The rotor of a small motor drives a planetary stage through this pinion. It turns at 5,000 rpm and passes on up to 0.22 N m, in both directions.

Zero is the motor-side end of its seat on the shaft. The shaft is 5.005 mm with a flat 2 mm from the axis, and ends at 8 mm. Four planets of glass-filled nylon lie from 1.3 to 8.8 mm: module 0.7, 14 teeth, 20° pressure angle, on an 11.2 mm orbit radius, inside a fixed ring of 46 teeth. A fixed wall ends at -0.5 mm and a turning carrier begins at 9 mm. The pinion also passes a 16 mm hole in the planets' cage.

It is fitted last, over a rotor already in its bearings, so it must not be hammered or pressed on. Grease, up to 100 °C, 50,000 a year.

Orbit and module fix the tooth count: 2 × 11.2 / 0.7 - 14 = 18. The tips lie on 14 mm and pass the cage's hole with 1 mm all round.

The outline is the same along the whole length, so the part is pressed, sintered and sized, with no cutting. It is then hardened to 45 HRC, because the glass in the nylon planets would wear soft teeth.

The gear is 8 mm long, as long as its seat, and meets 6.7 mm of the planets' width. Each mesh carries 0.22 / 0.0063 / 4 = 9 N, about 6 MPa at the tooth root.

The bore is 5.05 mm with a matching flat, so the gear slides on by hand and is bonded. The flat drives it in both directions, and the adhesive takes up the play and holds it lengthwise. Between bore and tooth roots there is 2.9 mm of metal.

The model, in build123d:

```python
"""Sun gear."""

import math
from build123d import *

GLUE = 0.05  # play of a bonded seat
SMALL_BEARING = SMALL_ID, SMALL_OD, SMALL_W = 5, 16, 5  # ISO 15, 625
MODULE = 0.7
SUN = 18
PRESSURE_ANGLE, THINNING = 20, 0.05  # each tooth gives half of the backlash
SUN1_L = 8
SUN_FLAT = 2
CUT = Mode.SUBTRACT


def teeth(count, addendum=1, dedendum=1.25, thinning=THINNING):
    """An involute spur outline, with a tooth on +x."""
    pitch = MODULE * count / 2
    base = pitch * math.cos(math.radians(PRESSURE_ANGLE))
    root, tip = pitch - dedendum * MODULE, pitch + addendum * MODULE
    foot = max(base, root)

    def involute(r):
        angle = math.acos(base / max(r, base))
        return math.tan(angle) - angle

    def flank(r, tooth, side):
        half = (math.pi * MODULE / 2 - thinning) / (2 * pitch) + involute(pitch) - involute(r)
        angle = 2 * math.pi * tooth / count + side * half
        return r * math.cos(angle), r * math.sin(angle)

    with BuildSketch() as outline:
        with BuildLine():
            for n in range(count):
                for side in (-1, 1):
                    ThreePointArc([flank(r, n, side) for r in (foot, (foot + tip) / 2, tip)])
                    if root < foot:
                        Line(flank(root, n, side), flank(foot, n, side))
                RadiusArc(flank(tip, n, -1), flank(tip, n, 1), -tip)
                RadiusArc(flank(root, n, 1), flank(root, n + 1, -1), -root)
        make_face()
    return outline.sketch


with BuildPart() as sun:
    extrude(teeth(SUN), SUN1_L)
    with BuildSketch():
        Circle((SMALL_ID + GLUE) / 2)
        with Locations((0, SUN_FLAT + (SMALL_ID + GLUE) / 2)):
            Rectangle(SMALL_ID, SMALL_ID, mode=CUT)
    extrude(amount=SUN1_L, mode=CUT)

result = sun.part
```
